- Middle shaft of the two-stage gearing that rolls a welding robot's forearm.
- Distances run along the shaft from the outer face of its rear bearing.
- Bearings: 10 × 26 × 8 mm, at 0–8 and 61–69 mm.
- It drives a wheel of 135 teeth, module 1, 20° pressure angle, at 16–32 mm. Centre distance is 76 mm and play in the mesh 0.02 mm.
- It is driven by a wheel of 103 teeth, module 0.8, at 40–50 mm, with a 12 mm bore chamfered 0.5 mm and a keyway for a 4 × 4 × 16 key. That wheel's hub fills 40–61 mm.
- Peak torque 22.3 Nm, reversing, at up to 480 rpm.
- Runs in grease inside a closed case.
- One per robot, 400 robots a year.

The centre distance leaves 17 teeth for the driving end, only 19 mm over the tips. That is too small to bore for a shaft worth having, so teeth and shaft are one piece.

Tooth force is 22.3 / 0.0085 = 2.6 kN. On a 16 mm face, with a form factor of 0.30, the root stress is about 550 MPa, which calls for case-hardened 16MnCr5. The shaft is turned, hobbed and hardened. The bearing journals and the wheel's seat are then ground to size, and the flanks to hold 0.02 mm of play.

The teeth run from 14 to 34 mm, 2 mm past the wheel at each side, so its full face always bears. Necks of 14 mm on both sides form shoulders for the rear bearing and the driven wheel. At the wheel, the 0.5 mm chamfer of the other corners would end the neck's face at 13 mm diameter, just where the wheel's chamfered bore begins, so the two would meet only on an edge. That chamfer is therefore 0.1 mm, which gives the wheel a face 0.4 mm wide. That wheel is pressed 0.03 mm tight on its seat, so the key does not carry the reversing torque alone. Torsion in the 12 mm seat is 66 MPa, but bending is worse. Along the line of action the tooth force is 2.8 kN, which puts 2.8 × 20 / 61 × 25 = 23 Nm on the seat's rear end, and the driven wheel's teeth add up to 7 Nm. Those 30 Nm make 177 MPa, and together with the torsion about 210 MPa, before the notch effect of keyway and shoulder.

The part in CadQuery (millimetres):

```python
"""Roll layshaft. z runs forward along the forearm from the elbow; the rear bearing's outer face lies at z = 76."""

import math
import cadquery as cq

LEAD = 0.5
LAYSHAFT_BEARING = (10, 26, 8)
TIGHT = 0.01
SMALL_GRIP = 0.03
ROLL_2 = (1, 17, 135)  # axis 4
BACKLASH = 0.02

ROLL_X = (68, 135)
ROLL_FLOOR = 84
ROLL_WHEEL = (92, 108)
ROLL_FIRST_WHEEL = (116, 126)
ROLL_KEY = (4, 4, 16)
KEY_DEPTH = 2.5  # How deep the key lies in its shaft.
LAYSHAFT_SEAT = 12
NECK = 14
SHOULDER_LEAD = 0.1  # from neck to seat the lead-in is small, so that the wheel's chamfered bore still finds a face


def tooth(module, count, backlash):
    """(radius, half angle) up one flank of an involute tooth of 20 degrees; it takes half of the mesh's backlash."""
    pitch, pressure = module * count / 2, math.radians(20)
    base, root, tip = pitch * math.cos(pressure), pitch - module * 1.25, pitch + module
    involute = lambda angle: math.tan(angle) - angle
    half = (math.pi / 2 - backlash / 2 / module) / count + involute(pressure)
    radii = [base + (tip - base) * (k / 4) ** 1.5 for k in range(5)]
    return [(root, half)] + [(r, half - involute(math.acos(min(1, base / r)))) for r in radii]


def tooth_gap(module, count, start, end):
    """The gap beside the first tooth, which lies on +x."""
    flank, step = tooth(module, count, BACKLASH), 2 * math.pi / count
    spot = lambda r, angle: (r * math.cos(angle), r * math.sin(angle))
    near = [spot(r, a) for r, a in flank]
    far = [spot(r, step - a) for r, a in flank]
    root, tip = flank[0][0], flank[-1][0]
    return (
        cq.Workplane("XY", origin=(0, 0, start))
        .moveTo(*near[0])
        .lineTo(*near[1])
        .spline(near[1:])
        .lineTo(*spot(tip + module, step / 2))
        .lineTo(*far[-1])
        .spline(far[:0:-1])
        .lineTo(*far[0])
        .threePointArc(spot(root, step / 2), near[0])
        .close()
        .extrude(end - start)
    )


LAYSHAFT_REAR, LAYSHAFT_FRONT = ROLL_FLOOR - LAYSHAFT_BEARING[2], ROLL_X[1] + 2
LAYSHAFT_END = LAYSHAFT_FRONT + LAYSHAFT_BEARING[2]
LAYSHAFT_PINION = (ROLL_WHEEL[0] - 2, ROLL_WHEEL[1] + 2)
ROLL_KEY_AT = (ROLL_FIRST_WHEEL[0] + LAYSHAFT_FRONT) / 2

module, count = ROLL_2[:2]
journal = (LAYSHAFT_BEARING[0] + TIGHT) / 2
neck = NECK / 2
tip = module * (count + 2) / 2
seat = (LAYSHAFT_SEAT + SMALL_GRIP) / 2

# (r, z) along the shaft, with a lead-in on every outer corner
profile = [
    (0, LAYSHAFT_REAR),
    (journal - LEAD, LAYSHAFT_REAR),
    (journal, LAYSHAFT_REAR + LEAD),
    (journal, ROLL_FLOOR),
    (neck - LEAD, ROLL_FLOOR),
    (neck, ROLL_FLOOR + LEAD),
    (neck, LAYSHAFT_PINION[0]),
    (tip - LEAD, LAYSHAFT_PINION[0]),
    (tip, LAYSHAFT_PINION[0] + LEAD),
    (tip, LAYSHAFT_PINION[1] - LEAD),
    (tip - LEAD, LAYSHAFT_PINION[1]),
    (neck, LAYSHAFT_PINION[1]),
    (neck, ROLL_FIRST_WHEEL[0] - SHOULDER_LEAD),
    (neck - SHOULDER_LEAD, ROLL_FIRST_WHEEL[0]),
    (seat, ROLL_FIRST_WHEEL[0]),
    (seat, LAYSHAFT_FRONT - LEAD),
    (seat - LEAD, LAYSHAFT_FRONT),
    (journal, LAYSHAFT_FRONT),
    (journal, LAYSHAFT_END - LEAD),
    (journal - LEAD, LAYSHAFT_END),
    (0, LAYSHAFT_END),
]
shaft = cq.Workplane("XZ").polyline(profile).close().revolve(360, (0, 0, 0), (0, 1, 0))

gap = tooth_gap(module, count, *LAYSHAFT_PINION)
for k in range(count):
    shaft = shaft.cut(gap.rotate((0, 0, 0), (0, 0, 1), 360 * k / count))

keyseat = (
    cq.Workplane("YZ", origin=(LAYSHAFT_SEAT / 2 - KEY_DEPTH, 0, ROLL_KEY_AT))
    .slot2D(ROLL_KEY[2], ROLL_KEY[0], 90)
    .extrude(ROLL_KEY[1])
)

result = shaft.cut(keyseat)
```
